- Two of these tie the sides of a benchtop machine's base together and carry the tray with its electrics.
- Datum: middle of the base's width, top of the side flanges.
- Side flanges: 6 mm thick, from x = ±257 out to the side walls at ±274. An M5 countersunk screw, 16 mm long, comes up through each at ±265.5.
- Tray: flat steel, lies on both members over its whole width; held by M4 screws from above at x = ±220.
- Load: tray and electrics weigh about 7 kg, shared by two members.
- Dry and indoors, closed in by the base.
- Quantity: 600 a year.

A flat bar does both jobs: it ties the sides and gives the tray a level seat. I take 30 x 10 mm 6061, sawn to 545 mm, which leaves 1.5 mm to each side wall so that the screws and not the saw cut set the width.

Each member carries about 34 N. Spread over the 531 mm between its screws, that sags 0.4 mm at most (5wL⁴/384EI, ends free to turn), which the electrics don't notice.

The thickness also serves the threads. An M5 x 16 screw passes 6 mm of flange and has 10 mm left, exactly the bar. A bent sheet would need nuts, which nobody can hold once the tray is in.

The M5 and M4 threads go right through and lie on the centre line, so the bar fits either way up and either way round. It stays unfinished, because it is hidden and dry.

The part in OpenSCAD (millimetres):

```openscad
// Cross member. The origin is the middle of its top face, 10 mm above the top of the side flanges.

$fn = 96;

FLOOR_SCREW_X = 265.5;
CROSS_X = 272.5;
CROSS_W = 30;
CROSS_T = 10;
CHASSIS_SCREW_X = 220;
eps = 0.01;


module drilled(d, depth) {
    translate([0, 0, -depth - eps])
        cylinder(d = d, h = depth + 2 * eps);
}


module cross_member() {
    difference() {
        translate([-CROSS_X, -CROSS_W / 2, -CROSS_T])
            cube([2 * CROSS_X, CROSS_W, CROSS_T]);
        for (side = [-1, 1]) {
            translate([side * FLOOR_SCREW_X, 0, 0])
                drilled(5, CROSS_T);
            translate([side * CHASSIS_SCREW_X, 0, 0])
                drilled(4, CROSS_T);
        }
    }
}


cross_member();
```
